At the tail of an oil-filled motor, a small angle sensor's rotor sits on the end of the shaft and must not creep off. One piece is needed there to hold it.
- The sensor rotor has a 17 mm bore and is 35.5 mm across. Its end face stands 0.5 mm beyond the shaft's end.
- An M6 × 16 socket screw, head 10 mm, goes into the shaft's centre.
- The sensor's fixed half has a 36 mm bore, which the piece must clear as it turns at up to 4,000 rpm in both directions.
- Clean oil, no sea water. 60 a year.

The screw's 10 mm head can't reach a rotor with a 17 mm bore, so a thick washer bridges the gap. At 24 mm across, less its chamfer and the rotor's, it covers 2.5 mm of the rotor's face all round. It stays 6 mm clear of the fixed half.

Because the shaft ends 0.5 mm short, the washer presses on the rotor and never bottoms on the shaft. That leaves it unsupported in the middle, so it is 3 mm thick and not a thin standard washer.

It is turned and parted off from C45 bar. Oil keeps it from rusting, so it needs no coating. The hole is 6.6 mm for the M6, and both outer edges are chamfered 0.5 mm, so it can go on either way round.

The model, in OpenSCAD:

```openscad
// End washer.

$fn = 96;

edge = 0.5;
bore = 6.6;  // M6 clearance
end_washer_d = 24;
end_washer_t = 3;

module end_washer() {
    r = end_washer_d / 2;
    rotate_extrude()
        polygon([
            [bore / 2, 0],
            [r - edge, 0],
            [r, edge],
            [r, end_washer_t - edge],
            [r - edge, end_washer_t],
            [bore / 2, end_washer_t]
        ]);
}

end_washer();
```
